This cup surrounds the cervix during robot-assisted surgery. It sits on the nose of a printed Ø17 ±0.25 shaft; measure from the shaft's front end.

The shaft has a right-hand round groove, Ø3 section centred at radius 8.8, pitch 5, starting at the front end. The groove's rear end, 37 mm back, is your seat. Behind it the shaft is plain. An O-ring, 16.5 × 2.5, should brake the cup and close its bore.

A rod runs through the shaft and carries a Ø20 shoulder. Drawn fully back, the shoulder touches the shaft's end and takes up 8 mm ahead of it. The cup must then still cover 15 mm of a cervix up to 28 mm across. It must never pass over the shoulder.

The outside may be 40 mm across at most. Edges touch tissue. The cup is pushed on axially and not turned in use. Ten a year.

I print it in PA12 powder, standing on its collar, so that rim, bore and thread stay round. Smoothing closes the surface.

The rim stands 28 mm ahead of the shaft's end. The rod's shoulder takes 8 of that, which leaves 20 mm for the cervix. The cup is Ø31 inside and Ø36 outside, a 2.5 mm wall, with its rim bevelled inside and rounded outside.

The bore is Ø17.6: 0.6 mm free on a shaft of nominal size, and 2.4 mm smaller than the shoulder, so the cup can't be left behind. Two printed pieces need that much: a bore of Ø17.4 that prints 0.25 mm under size, at 17.15, would jam by 0.1 mm on a shaft at 17.25. Ø17.6 leaves 0.1 mm at worst. In the bore stand two turns of a round Ø2.4 ridge, which end at the groove's seat. At under 6° of lead the thread locks itself.

A hub with the same 2.5 mm wall runs forward round the shaft's nose. Behind, a Ø25 collar holds the O-ring in a Ø21 gland, which squeezes the cord from 2.5 to 2.0 mm and leaves 2 mm of wall.

CAD program (FreeCAD, mm):

```python
"""Cup. X = 0 is its rim, and +X runs back along the shaft, whose front end lies at X = 28."""

import FreeCAD as App
import Part
from FreeCAD import Vector

INSERTION = 220
LEAD_IN = 0.5
PROBE_L = 52
SHOULDER_X = 28
SHOULDER_L = 6
SHOULDER_RIM = 2
TIP_TO_RIM, CUP_D, CUP_L, CUP_EDGE_R = 85, 36, 55, 1.2
COLLAR_D, COLLAR_L = 25, 20
CUP_WALL, CUP_DEPTH, CUP_FLOOR_R, RIM_BEVEL = 2.5, 48, 2, 0.8  # the same wall forms a hub round the shaft's nose
CUP_BORE_D, CUP_PITCH = 17.6, 5  # screwed home on the shaft; it comes off, for another size, only once the rod with its shoulder is drawn out of the shaft
NUT_X, NUT_TURNS, NUT_RIDGE_D = 55, 2, 2.4  # the round right-hand ridge in its bore
GROOVE_R = 8.8
GLAND_D = 21
GLAND_W = 3.3
GLAND_X = 70
CUP_TRAVEL = 25  # the rod's slide in the shaft, from stop to stop
COVER_NOSE = 75
CONE_X = -COVER_NOSE - INSERTION
TIP_X = CONE_X - PROBE_L
RIM_X = TIP_X + TIP_TO_RIM
SPINE_X = CONE_X + SHOULDER_X + SHOULDER_L + SHOULDER_RIM
SHAFT_NOSE_X = SPINE_X + CUP_TRAVEL


def ring_edge(part, radius, x):
    """The round edge of this radius about the X axis, at x."""
    return [e for e in part.Edges if isinstance(e.Curve, Part.Circle)
            and abs(e.Curve.Radius - radius) < 1e-3
            and (e.Curve.Center - Vector(x, 0, 0)).Length < 1e-3][0]


def round_thread(d, end, turns):
    """The cup's right-hand thread, of a round section of diameter d: so many turns about X, up to x = end."""
    path = Part.Wire(Part.makeHelix(CUP_PITCH, turns * CUP_PITCH, GROOVE_R).Edges)
    section = Part.Wire(Part.makeCircle(d / 2, Vector(GROOVE_R, 0, 0), Vector(0, 1, 0)))
    thread = path.makePipeShell([section], True, True)
    turn = App.Rotation(Vector(0, 0, 1), Vector(0, -1, 0), Vector(1, 0, 0))
    place = App.Placement(Vector(end - turns * CUP_PITCH, 0, 0), turn)
    return thread.transformed(place.toMatrix())


bore_d, hub_d, end = CUP_D - 2 * CUP_WALL, CUP_BORE_D + 2 * CUP_WALL, CUP_L + COLLAR_L
bore_r, hub_r, shaft_r = bore_d / 2, hub_d / 2, CUP_BORE_D / 2
hub_x = SHAFT_NOSE_X - RIM_X
gland_x0, gland_x1 = GLAND_X - GLAND_W / 2, GLAND_X + GLAND_W / 2

# Half section, as (x, radius)
points = [
    (0, bore_r + RIM_BEVEL),
    (0, CUP_D / 2),
    (CUP_L, CUP_D / 2),
    (CUP_L, COLLAR_D / 2),
    (end, COLLAR_D / 2),
    (end, shaft_r + LEAD_IN),
    (end - LEAD_IN, shaft_r),
    (gland_x1, shaft_r),
    (gland_x1, GLAND_D / 2),
    (gland_x0, GLAND_D / 2),
    (gland_x0, shaft_r),
    (hub_x + LEAD_IN, shaft_r),
    (hub_x, shaft_r + LEAD_IN),
    (hub_x, hub_r - RIM_BEVEL),
    (hub_x + RIM_BEVEL, hub_r),
    (CUP_DEPTH, hub_r),
    (CUP_DEPTH, bore_r),
    (RIM_BEVEL, bore_r),
]
profile = Part.makePolygon([Vector(x, r, 0) for x, r in points + points[:1]])
cup = Part.Face(profile).revolve(Vector(0, 0, 0), Vector(1, 0, 0), 360)

cup = cup.makeFillet(CUP_EDGE_R, [
    ring_edge(cup, CUP_D / 2, 0),
    ring_edge(cup, CUP_D / 2, CUP_L),
    ring_edge(cup, COLLAR_D / 2, end),
])
# At the cup's floor
cup = cup.makeFillet(CUP_FLOOR_R, [ring_edge(cup, r, CUP_DEPTH) for r in (bore_r, hub_r)])
cup = cup.fuse(round_thread(NUT_RIDGE_D, NUT_X + NUT_TURNS * CUP_PITCH, NUT_TURNS))

result = cup
Part.show(result)
```
